A small indoor robot has a smooth white shell in four quarters. Design the front left one. The origin is on the ground midway between the drive wheels: x right, y forward, z up.

- It stands on a floor plate at z = 39, with M4 screws from below at (−83, 97) and (−93, 60). The plate is 5 mm thick, and the shell reaches down round its edge, which lies at y = 113 in front, at x = −117 at most, and at x = −107.5 beside the wheel.
- The right quarter meets it at x = 0, with 5 mm pegs, 5 long, at (y, z) = (127, 80) and (60, 151).
- The rear quarter meets it at y = 0, with 5.6 mm sockets at (x, z) = (−140, 141), (−104, 112) and (−97, 151).
- Wheel: 124 mm across, axis at z = 62, inner face at x = −114. A coupler, a 12 mm hexagon, runs out to it along the axis from x = −108, and the shell is lowered over both.
- Half of a 55.6 mm square, 110 g lidar sits at z = 161, centred on y = 101.5. It comes on a shoe 49 mm square and 7 deep, with an M3 screw from below at x = −13.
- A collar rests at z = 161, with M3 screws from below at (−46, 54) and (−88, 24).
- Stay within 170 mm sideways and 145 mm forward.
- 100 a year.

A curved skin with this many seats, at a hundred a year, is a job for filament printing. It is white PETG, printed upright, with a 3 mm wall.

The lidar stands further forward than the neck, so a pedestal grows out of the nose under it and blends into the skin with a 10 mm radius. At its top is a pocket for the shoe, with 0.3 mm of play a side. A bridge 6 mm thick crosses below and takes the shoe's screw.

The wheel arch has a radius of 67.5 mm, centred 3 mm above the axle, which leaves 8.5 mm over the tyre. A 6 mm flange carries the collar.

Two feet, 10 mm high, hold M4 nuts in side slots over 3 mm floors. The centre seam has 5.6 mm sockets and the side seam has 5 mm pegs. The walls stop 0.2 mm short of each seam, so the quarters meet on small lands round the pegs and not along a whole printed edge.

The part in CadQuery (millimetres):

```python
"""Shell front left."""

import math
import cadquery as cq

M3_HOLE = 3.4
M4_HOLE = 4.5
NUTS = {3: (5.5, 2.4), 4: (7, 3.2)}  # ISO 4032: across flats, high
NUT_PLAY = 0.2
PRINT_PLAY = 0.3
SLOT_PLAY = 0.4
SLOT_FLARE = 8
PLATE_Z, PLATE_T, PLATE_GAP = 34, 5, 2
FLOOR = PLATE_Z + PLATE_T
PLATE_END, PLATE_CORNER = 113, (107, 100)
SHELL_SCREWS = [(83, 97), (93, 60)]
RIM_Z, SEAT_Z, CEILING = 33, 161, 155
CREASE = (158, 123, 92, 96, 2.5)
BODY = [(RIM_Z, 131, 121, 121, 5), (47, 162, 139, 139, 4.3), (86, 159, 135, 135, 3.5), (118, 166, 136, 136, 3.1), (135, 171, 129, 129, 3.2), (152, 146, 116, 115, 3.8), CREASE]
NECK = [CREASE, (167, 111, 67, 84, 2.1), (197, 104, 53, 71, 2.1), (231, 108, 59, 72, 2.1)]
WALL = 3
FAR = 200  # longer than any cut needs to be
ARCH_X, ARCH_Z, ARCH_R, COUPLER_SLOT = 111, 65, 67.5, 28
RECESS_W, RECESS_Y, RECESS_Z, RECESS_R, RECESS_DEPTH = 168, 29, 60, 25, 2
RECESS_BEVEL = (4, 1.9)  # along the skin, and down the step
PEDESTAL_Z, PEDESTAL_ROOM_Z, PEDESTAL_BLEND = 100, 114, 10
NECK_BORE, OPENING, OPENING_Y = (107, 80), (86, 56), -6  # ovals over and in the shell's flange
NECK_GAP = 48  # the neck is open so wide behind the lidar
FOOT_W, FOOT_H, NUT_FLOOR = 14, 10, 3
LUG_W, LUG_L, PEG_D, PEG_HOLE, PEG_L, LAND_D = 12, 7, 5, 5.6, 5, 8
SEAM = 0.2  # the quarters meet on the lands round their pegs, and each wall stops so far short of the seam
CENTRE_LUGS = [(127, 80), (60, 151)]  # y, z on the centre seam
SIDE_LUGS = [(140, 141), (104, 112), (97, 151)]  # x, z on the side seam
COLLAR_Z, COLLAR_H, SADDLE_R = 164.5, 51, 430
COLLAR_SCREWS = [(46, 54), (88, 24)]
LIDAR_Y = 101.5
LIDAR_W = 55.6
LIDAR_R = 7
LIDAR_BASE_H = 23
LIDAR_BEAM = 29.8
SHOE_W = 49
SHOE_R = 2.7
SHOE_H = 7
SHOE_BAR = 20
SHOE_SCREW_X = 13
BRIDGE_T = 6
SHOE_Z = SEAT_Z - SHOE_H
AXLE_Z = 62
MOTOR_X = 101
UP = (True, True, False)


def row_at(rows, u):
    """The row at u (0 to 1) on the Bezier curve of the control rows."""
    last = len(rows) - 1
    return [sum(math.comb(last, i) * u ** i * (1 - u) ** (last - i) * row[k] for i, row in enumerate(rows)) for k in range(5)]


def row_inside(rows, u, depth):
    """The row at u, moved square to the skin by depth."""
    here, ahead = row_at(rows, u), row_at(rows, u + 0.001)
    leans = [math.atan2(here[k] - ahead[k], ahead[0] - here[0]) for k in (1, 2, 3)]
    drop = depth * math.sin(sum(leans) / 3)
    return [here[0] - drop, *(r - (depth - drop * math.sin(lean)) / math.cos(lean) for r, lean in zip(here[1:4], leans)), here[4]]


def section(z, width, front, rear, fullness):
    """The right half of a level outline of the skin, from the front round the side."""
    step, count = math.pi / 16, 16
    points = []
    for k in range(count + 1):
        across, along = math.sin(k * step), math.cos(k * step)
        reach = (abs(across) ** fullness + abs(along) ** fullness) ** (-1 / fullness)
        points.append(cq.Vector(width * across * reach, (front - rear) / 2 + (front + rear) / 2 * along * reach, z))
    ways = [cq.Vector(width * step, 0, 0), cq.Vector(-width * step, 0, 0)]
    curve = cq.Edge.makeSpline(points, tangents=ways, parameters=list(range(count + 1)), scale=False)
    return cq.Wire.assembleEdges([curve, cq.Edge.makeLine(points[-1], points[0])])


def skin(rows=BODY, count=12, depth=0):
    """The body or the neck as a solid; with depth, the room that far inside it, which runs past the open end."""
    first = -0.12 if depth else 0
    outlines = [section(*row_inside(rows, first + (1 - first) * k / count, depth)) for k in range(count + 1)]
    return cq.Workplane(obj=cq.Solid.makeLoft(outlines))


def body_room():
    """The room inside the body's wall; at the rim, the wall's inner edge is cut square."""
    _, *reaches, fullness = BODY[0]
    rim = section(RIM_Z + 2 * WALL, *(reach - WALL for reach in reaches), fullness)
    return skin(depth=WALL).union(cq.Workplane(obj=cq.Solid.extrudeLinear(rim, [], cq.Vector(0, 0, -3 * WALL))))


def above(z):
    """All that lies over a level."""
    return cq.Workplane(origin=(0, 0, z)).box(2 * FAR, 2 * FAR, FAR, centered=UP)


def above_saddle(z):
    """All that lies over a rim of the collar, which is at z in front and behind and rises toward the sides."""
    return cq.Workplane("XZ").center(0, z + SADDLE_R).circle(SADDLE_R).extrude(FAR, both=True)


def arch(radius, top, x):
    """A round-headed opening that runs from x out through the right side."""
    return (
        cq.Workplane("YZ", origin=(x, 0, 0))
        .moveTo(-radius, top - FAR)
        .lineTo(-radius, top)
        .threePointArc((0, top + radius), (radius, top))
        .lineTo(radius, top - FAR)
        .close()
        .extrude(FAR - x)
    )


def doorway(width, top, radius, y):
    """An opening with round upper corners that runs from y out through the front."""
    return cq.Workplane(origin=(0, y + FAR / 2, top - FAR / 2)).box(width, FAR, FAR).edges("|Y").fillet(radius)


def rounded_block(x, y, z, width, length, height, radius):
    """A block with round upright edges that stands on (x, y, z)."""
    return cq.Workplane(origin=(x, y, z)).box(width, length, height, centered=UP).edges("|Z").fillet(radius)


def nut_slot(size, length):
    """A slot into which a nut slides from +x to be glued, with its floor at z = 0; it widens toward its mouth."""
    flats, height = NUTS[size][0] + NUT_PLAY, NUTS[size][1] + SLOT_PLAY
    throat = flats / 2
    mouth = throat + (length - throat) * math.tan(math.radians(SLOT_FLARE))
    way_in = (
        cq.Workplane()
        .polyline([(0, -throat), (throat, -throat), (length, -mouth), (length, mouth), (throat, throat), (0, throat)])
        .close()
        .extrude(height)
    )
    return cq.Workplane().polygon(6, flats / math.cos(math.pi / 6)).extrude(height).union(way_in)


def shell_room():
    """The hollow of the shell, less the feet, lugs and frames that stand in it."""
    corner_x, corner_y = PLATE_CORNER
    plate = (  # the front of the floor plate
        cq.Workplane(origin=(0, PLATE_GAP, FLOOR))
        .moveTo(-corner_x, 0)
        .lineTo(-corner_x, corner_y)
        .threePointArc((0, PLATE_END), (corner_x, corner_y))
        .lineTo(corner_x, 0)
        .close()
        .extrude(-FAR)
    )
    backing = (
        doorway(RECESS_W + 4 * WALL, RECESS_Z + 2 * WALL, RECESS_R + 2 * WALL, RECESS_Y)
        .cut(skin(depth=WALL + RECESS_DEPTH))
        .cut(plate)  # it stays clear of the floor plate
    )
    under_seat = rounded_block(0, LIDAR_Y, PEDESTAL_ROOM_Z, LIDAR_W - 2 * WALL, LIDAR_W - 2 * WALL, SEAT_Z - PEDESTAL_ROOM_Z, LIDAR_R - WALL)
    # bridge for the lidar's shoe
    bridge = cq.Workplane(origin=(0, LIDAR_Y, SHOE_Z - BRIDGE_T)).box(LIDAR_W + 2 * WALL, SHOE_BAR, SEAT_Z - SHOE_Z + BRIDGE_T, centered=UP)
    (end_x, end_y), (side_x, side_y) = SHELL_SCREWS
    return (
        body_room()
        .union(under_seat)
        .cut(above(CEILING))
        .cut(bridge)
        .cut(backing)
        .cut(arch(ARCH_R + WALL, ARCH_Z, ARCH_X - WALL))  # wheel house
        # feet
        .cut(rounded_block(end_x, end_y + FOOT_W, FLOOR, FOOT_W, 3 * FOOT_W, FOOT_H, 2))
        .cut(rounded_block(side_x + FOOT_W / 2, side_y, FLOOR, 2 * FOOT_W, FOOT_W, FOOT_H, 2))
        # lugs of the seams
        .cut(cq.Workplane("YZ").pushPoints(CENTRE_LUGS).rect(LUG_W, LUG_W).extrude(LUG_L, both=True))
        .cut(cq.Workplane("XZ").pushPoints(SIDE_LUGS).circle(LUG_W / 2).extrude(LUG_L, both=True))
    )


def recessed_body():
    """The right half of the body, with the shallow recess under its nose; a bevel blends the recess into the skin."""
    recess = doorway(RECESS_W, RECESS_Z, RECESS_R, RECESS_Y).cut(skin(depth=RECESS_DEPTH))
    body = skin().cut(recess)
    faces = body.val().Faces()
    outside = max(faces, key=lambda f: f.Area())
    step = [e for e in outside.Edges() if e.Center().x > 1 and RIM_Z + 0.1 < e.Center().z < RECESS_Z + 0.1]
    # chamfer lays its first length on the first face that has the edge
    first = next(f for f in faces if any(e.isSame(step[0]) for e in f.Edges()))
    along, down = RECESS_BEVEL
    lengths = (along, down) if first.isSame(outside) else (down, along)
    return body.newObject(step).chamfer(*lengths)


def shell_half():
    """The right half of the white shell, with all that its front needs."""
    pedestal = (  # pedestal of the lidar
        cq.Workplane(origin=(0, LIDAR_Y - LIDAR_W / 2 - LIDAR_R, PEDESTAL_Z))
        .box(LIDAR_W / 2, LIDAR_W + LIDAR_R, SEAT_Z + LIDAR_BEAM - PEDESTAL_Z, centered=False)
        .edges(">X and >Y")
        .fillet(LIDAR_R)
    )
    half = (
        recessed_body()
        .union(pedestal)
        .edges("%BSPLINE")
        .filter(lambda e: 1 < e.Center().x < LIDAR_W / 2 + 1 and e.Center().z > PEDESTAL_Z)
        .fillet(PEDESTAL_BLEND)
        .cut(above(SEAT_Z))
        .union(skin(NECK, 8))
        .cut(above_saddle(COLLAR_Z - PRINT_PLAY))
        # what the lidar takes out of the neck
        .cut(rounded_block(0, LIDAR_Y, SEAT_Z, LIDAR_W + 2 * PRINT_PLAY, LIDAR_W + 2 * PRINT_PLAY, LIDAR_BASE_H, LIDAR_R))
        .cut(shell_room())
        # the neck's inside stands upright on the flange
        .cut(cq.Workplane(origin=(0, OPENING_Y, SEAT_Z)).ellipse(*NECK_BORE).extrude(COLLAR_H))
        # and ends square on each side of the lidar
        .cut(cq.Workplane(origin=(0, LIDAR_Y - LIDAR_W / 2, SEAT_Z)).box(NECK_GAP, 2 * LIDAR_R, LIDAR_BASE_H, centered=UP))
        .cut(arch(ARCH_R, ARCH_Z, ARCH_X))
        .cut(arch(COUPLER_SLOT / 2, AXLE_Z, MOTOR_X))
        # the flange's opening, and holes for the collar
        .cut(cq.Workplane(origin=(0, OPENING_Y, CEILING)).ellipse(*OPENING).extrude(SEAT_Z - CEILING))
        .cut(cq.Workplane(origin=(0, 0, CEILING)).pushPoints(COLLAR_SCREWS).circle(M3_HOLE / 2).extrude(SEAT_Z - CEILING))
        # pocket for the lidar's shoe
        .cut(rounded_block(0, LIDAR_Y, SHOE_Z, SHOE_W + 2 * PRINT_PLAY, SHOE_W + 2 * PRINT_PLAY, SHOE_H, SHOE_R + PRINT_PLAY))
        .cut(cq.Workplane(origin=(SHOE_SCREW_X, LIDAR_Y, SHOE_Z)).circle(M3_HOLE / 2).extrude(-BRIDGE_T))
    )
    # the feet's holes, and the way that each nut's slot opens
    for (x, y), angle in zip(SHELL_SCREWS, (-90, 180)):
        slot = nut_slot(4, FOOT_W / 2).rotate((0, 0, 0), (0, 0, 1), angle).translate((x, y, FLOOR + NUT_FLOOR))
        half = half.cut(cq.Workplane(origin=(x, y, FLOOR)).circle(M4_HOLE / 2).extrude(FOOT_H)).cut(slot)
    return half


quarter = shell_half().intersect(cq.Workplane(origin=(SEAM, SEAM, 0)).box(FAR, FAR, 2 * FAR, centered=False))

# centre seam: lands, and holes for the pegs
quarter = (
    quarter
    .union(cq.Workplane("YZ").pushPoints(CENTRE_LUGS).circle(LAND_D / 2).extrude(2 * SEAM))
    .cut(cq.Workplane("YZ").pushPoints(CENTRE_LUGS).circle(PEG_HOLE / 2).extrude(PEG_L + 0.5))
)

# side seam: lands and pegs
quarter = (
    quarter
    .union(cq.Workplane("XZ").pushPoints(SIDE_LUGS).circle(LAND_D / 2).extrude(-2 * SEAM))
    .union(cq.Workplane("XZ").pushPoints(SIDE_LUGS).circle(PEG_D / 2).extrude(PEG_L))
    .faces("<Y")
    .edges()
    .chamfer(0.6)
)

result = quarter.mirror("YZ")
```
